A battery lid needs a bracket at each end to carry its friction hinge and to stop it when open. That makes 600 a year.

Take the hinge pivot as datum, with y rearwards and z up. The hinge has a 7.9 mm pilot at the pivot and a flange 2 mm thick, held by M4 x 6 screws at (-14, -10) and (-20, -28). It resists with 1 N m.

The bracket is carried by a steel wall whose face is at y 72. A rail along that wall fills z -30 to -22 and reaches in to y 38. When shut, the lid's rim lies at z -16 and its rear edge at y 30. The rim must come to rest on the bracket after 74° of opening, and must swing freely until then.

The lid's rear edge sweeps a radius of 34 mm about the pivot, and the rail blocks the straight way to the wall. The bracket therefore becomes a gooseneck: down in front of the pivot, then back under both.

Its arm reaches the wall between z -62 and -43, clear of the rail by 13 mm, and is welded there. The throat's inner edge is cut along the line on which the rim lies at 74°, so it stops the lid without a separate buffer. That edge spans 17 to 40 mm along the rim, and the lid's wall lands within it.

It is laser-cut from 5 mm S355. The screws pass the flange and find 4 mm of thread. The arm is 19 mm high, so 1 N m gives only about 3 MPa. The pivot hole is 8.2 mm for the pilot.

The model, in build123d:

```python
"""Lid lug. A gooseneck about the lid's pivot; the rim of the open lid stops in its throat.

Drawn flat, with the pivot at the origin: x runs rearwards, y up, and the thickness along z.
WALL_Y, RIM_Z and LID_PIVOT are measured from the truck's nose and the floor.
"""

import math
from build123d import *

WALL_Y = 730
RIM_Z = 918
SIDES = (-1, 1)
CUT = Mode.SUBTRACT


def sin(degrees):
    return math.sin(math.radians(degrees))


def cos(degrees):
    return math.cos(math.radians(degrees))


def sized(d, spots):
    return [(x, y, d) for x, y in spots]


def path(corners, closed=True):
    """Lines through corners (x, y) or (x, y, radius), with a tangent arc at each radius."""
    edges, ends = [], []
    for k, corner in enumerate(corners):
        here, radius = Vector(corner[:2]), corner[2] if len(corner) > 2 else 0
        if not radius:
            ends.append((here, None, here))
            continue
        back, on = ((Vector(corners[(k + step) % len(corners)][:2]) - here).normalized() for step in SIDES)
        half = back.get_angle(on) / 2
        reach = radius * cos(half) / sin(half)
        ends.append((here + back * reach, here + (back + on).normalized() * (radius / sin(half) - radius), here + on * reach))
    for k, (start, middle, end) in enumerate(ends):
        if middle is not None:
            edges.append(Edge.make_three_point_arc(start, middle, end))
        following = ends[(k + 1) % len(ends)][0]
        if (closed or k < len(ends) - 1) and (following - end).length > 1e-6:
            edges.append(Edge.make_line(end, following))
    return Wire(edges)


def blank(corners, holes=(), windows=(), on=Plane.XY):
    """A sketch: an outline less round holes (x, y, diameter) and windows."""
    def area(points):
        turn = sum(a[0] * b[1] - b[0] * a[1] for a, b in zip(points, [*points[1:], points[0]]))
        return Face(path(points if turn > 0 else points[::-1]))

    with BuildSketch(on) as sketch:
        add(area(corners))
        for window in windows:
            add(area(window), mode=CUT)
        for d in {hole[2] for hole in holes}:
            with Locations(*[hole[:2] for hole in holes if hole[2] == d]):
                Circle(d / 2, mode=CUT)
    return sketch.sketch


LID_PIVOT, LID_OPEN = (646, 934), 74  # y, z and degrees
LID_LUG_T = 5
LID_LUG_SCREWS = [(-14, -10), (-20, -28)]
WALL_T = 12
BAY_Y1 = WALL_Y - WALL_T

back, drop = BAY_Y1 - LID_PIVOT[0], LID_PIVOT[1] - RIM_Z
low, high = ((reach * cos(LID_OPEN) - drop * sin(LID_OPEN), -reach * sin(LID_OPEN) - drop * cos(LID_OPEN)) for reach in (40, 17))
with BuildPart() as lug:
    extrude(blank([(10, 10, 10), (-10, 10, 10), (-30, -20, 10), (-26, -62, 8), (back, -62), (back, low[1]), low, high, (10, -8, 8)], [(0, 0, 8.2), *sized(4, LID_LUG_SCREWS)]), LID_LUG_T)

result = lug.part
```
